Three fingers on a centric gripper must hold an 18 mm shaft from outside or a 42 mm bore from inside, both at mid-stroke; each finger travels 3 mm either way and presses with 170 N. Rubber pads, 6 wide, 22 long and 1 thick, are glued on where they touch the work. Distances count from the gripper's axis, with the finger at mid-stroke. The slide beneath has two crossed keys, 4.9 mm wide and 2 high, one along the travel and one across it at 22 mm. It has M3 threads at 15.5 and 28 mm and ends at 33. Bores must be gripped at least 26 mm above the slide. With two grippers a robot, 120 fingers are needed a year.

One finger does both jobs. Its nose stands at 10 mm, so with the pad it meets the 18 mm shaft; a flat at 20 mm, with its pad, meets the 42 mm bore. Above 26 mm the outside is cut back to 20.5 mm radius, which lets the post enter the bore.

It is milled from 7075 bar, 16 wide and 49 high. Crossed slots of 5 mm fit over the keys with 0.1 mm of play and take the sideways load, so the screws only clamp. The pads' middle is 37.5 mm up, and 170 N there pulls the more loaded screw with about 340 N.

The M3 heads sit deep, 14 mm above the slide. The front counterbore runs up through the post and leaves 1.2 mm behind the bore pad, the thinnest spot.

CAD program (CadQuery, mm):

```python
"""Jaw. Its nose grips a peg from outside, its step a bore from inside, each with a rubber pad."""

import cadquery as cq

CLEARANCE = {2.5: 2.9, 3: 3.4, 4: 4.5, 5: 5.5, 6: 6.6, 8: 9, 10: 11, 16: 17.5}
COUNTERBORE = {3: 6.5, 4: 7.5, 5: 9.5, 6: 11, 8: 14, 10: 18}
JAW_WIDTH = 16
JAW_NOSE = 9
JAW_STEP = 21
JAW_HEEL = 33
JAW_LOW = 26
JAW_HIGH = 49
JAW_SCREWS = (15.5, 28)
JAW_SCREW_SEAT = 14
JAW_KEY = (5, 2)
JAW_KEY_AT = 22
JAW_PAD = (6, 22, 1)


def jaw_keys(width, longer, height):
    """One along the jaw and one across it."""
    start = JAW_NOSE + 0.5 - longer
    along = (
        cq.Workplane("XY")
        .box(JAW_HEEL + longer - start, width, height, centered=(False, True, False))
        .translate((start, 0, 0))
    )
    across = (
        cq.Workplane("XY")
        .box(width, JAW_WIDTH - 2 * 3 + 2 * longer, height, centered=(True, True, False))
        .translate((JAW_KEY_AT, 0, 0))
    )
    return along.union(across)


half, (pad_width, _, pad) = JAW_WIDTH / 2, JAW_PAD
nose, tip = JAW_NOSE + pad, pad_width / 2 + 1

step_ring = (
    cq.Workplane("XY", origin=(0, 0, JAW_LOW))
    .circle(3 * JAW_HEEL / 2)
    .circle(JAW_STEP - pad / 2)
    .extrude(JAW_HIGH - JAW_LOW)
)
step_flat = (
    cq.Workplane("XY")
    .box(JAW_HEEL - JAW_STEP + pad, JAW_WIDTH, JAW_HIGH - JAW_LOW, centered=(False, True, False))
    .translate((JAW_STEP - pad, 0, JAW_LOW))
)

jaw = (
    cq.Workplane("XY")
    .polyline([(nose, -tip), (nose + 2, -half), (JAW_HEEL, -half), (JAW_HEEL, half), (nose + 2, half), (nose, tip)])
    .close()
    .extrude(JAW_HIGH)
    .cut(step_ring)
    .cut(step_flat)
    .cut(jaw_keys(JAW_KEY[0], half, JAW_KEY[1] + 0.2))
    .copyWorkplane(cq.Workplane("XY", origin=(0, 0, JAW_HIGH)))
    .pushPoints([(x, 0) for x in JAW_SCREWS])
    .cboreHole(CLEARANCE[3], COUNTERBORE[3], JAW_HIGH - JAW_SCREW_SEAT)
)

result = jaw
```
